As the first reduction in a servo, this wheel is driven 5.2:1 by a motor's 10-tooth pinion (module 0.3, 20 degrees, shift +0.35) at 9.3 mm centres, and carries 0.06 N m at peak and up to about 3,000 rpm in grease. Its own axis is held by a coaxial steel pinion, 11 teeth of module 0.3 (20 degrees, shift +0.4, thinned by 0.03 mm), turned down to 3.62 mm over the lowest 0.8 mm, which runs on a fixed face at height 0; the motor's teeth span -0.05 to 1.45 mm, a fixed boss lies at -0.1, another wheel turns from 1.05 upwards, and fixed posts stand 8.17 mm from the axis. Quantity: 100,000 a year.

The load is light: 0.06 N m at a radius of 7.8 mm is 8 N on the teeth. Height is scarce, so the wheel is a plain disc 0.7 mm thick. It sits from 0.1 to 0.8 mm and leaves 0.25 mm below the next wheel.

Brass C360 is strong enough for 8 N and cuts cleanly at module 0.3. The blank is turned, broached and then hobbed on the broached hole, so the teeth run true to the pinion.

There are 52 teeth. Their shift of -0.35 cancels the motor pinion's +0.35 and keeps the centres at 9.3 mm. The tips measure 15.99 mm and pass the posts by 0.18 mm.

The hole in the middle has eleven tooth spaces between 3.0 and 3.6 mm diameter. It grips the steel pinion's turned-down teeth, so the thin disc does not rely on friction to carry torque.

The part in build123d (millimetres):

```python
"""First wheel. Here z = 0 is its underside, which lies at height 0.1 in the servo."""

import math
from typing import NamedTuple
from build123d import *

class Gear(NamedTuple):
    teeth: int
    module: float
    shift: float
    backlash: float  # what its teeth are thinned by
    topping: float = 0.0  # what its tips are turned down by

    @property
    def tip_d(self):
        return self.module * (self.teeth + 2 + 2 * self.shift) - self.topping

    @property
    def root_d(self):
        return self.module * (self.teeth - 2.5 + 2 * self.shift)


PRESSURE_ANGLE = 20
WHEEL_1 = Gear(52, 0.3, -0.35, 0.04)
PINION_1 = Gear(11, 0.3, 0.4, 0.03)
SEAT_1 = (3.0, 3.6)
SEAT_TIGHT = 0.02
TOOTH_BREAK = 0.1
WHEEL_1_W = 0.7
ROOM = 0.2


def polar(radius, angle):
    return radius * math.cos(math.radians(angle)), radius * math.sin(math.radians(angle))


def tooth_plan(gear, root_d=None, tip_d=None, thinner=0.0):
    """Involute teeth, each flank an arc, one tooth on +x."""
    alpha, pitch_d, step = math.radians(PRESSURE_ANGLE), gear.module * gear.teeth, 360 / gear.teeth
    root, tip, base = (root_d or gear.root_d) / 2, (tip_d or gear.tip_d) / 2, pitch_d * math.cos(alpha) / 2
    thickness = gear.module * (math.pi / 2 + 2 * gear.shift * math.tan(alpha)) - gear.backlash - thinner
    foot = max(root, base)

    def flank(radius, side):
        roll = math.acos(min(base / radius, 1))
        return polar(radius, side * math.degrees(thickness / pitch_d + math.tan(alpha) - alpha - math.tan(roll) + roll))

    with BuildLine() as tooth:
        for side in (-1, 1):
            ThreePointArc(flank(foot, side), flank((foot + tip) / 2, side), flank(tip, side))
            if foot > root:
                Line(flank(root, side), flank(foot, side))
        ThreePointArc(flank(tip, -1), (tip, 0), flank(tip, 1))
        ThreePointArc(flank(root, 1), polar(root, step / 2), Vector(flank(root, -1)).rotate(Axis.Z, step))
    with BuildSketch() as plan:
        make_face([edge.rotate(Axis.Z, k * step) for k in range(gear.teeth) for edge in tooth.edges()])
    return plan.sketch


def seat_plan(pinion, seat):
    """The toothed hole that grips a pinion's topped teeth."""
    return tooth_plan(pinion, *seat, thinner=SEAT_TIGHT / 2)


def half_section(points):
    """The half section of a round piece, from (diameter, z) corners."""
    with BuildSketch(Plane.XZ) as section:
        with BuildLine():
            Polyline([(d / 2, z) for d, z in points], close=True)
        make_face()
    return section.sketch


def rim(d, z0, z1, below=TOOTH_BREAK, above=TOOTH_BREAK, inside=False):
    """The corners of a turned diameter, or of a bore, with a chamfer at each end."""
    flare = 2 if inside else -2
    lower = [(d + flare * below, z0), (d, z0 + below)] if below else [(d, z0)]
    return lower + ([(d, z1 - above), (d + flare * above, z1)] if above else [(d, z1)])


WHEEL_1_BLANK = rim(WHEEL_1.tip_d, 0, WHEEL_1_W)
gear = WHEEL_1
blank = WHEEL_1_BLANK
bore = SEAT_1[0] - ROOM
seat = seat_plan(PINION_1, SEAT_1)
mouth = (0, 0)

height = blank[-1][1]
with BuildPart() as part:
    revolve(half_section([*blank, *rim(bore, 0, height, *mouth, inside=True)[::-1]]), Axis.Z)
    extrude(tooth_plan(gear, tip_d=gear.tip_d + ROOM / 10), height, mode=Mode.INTERSECT)
    if seat:
        extrude(seat, height, mode=Mode.SUBTRACT)

result = part.part
```
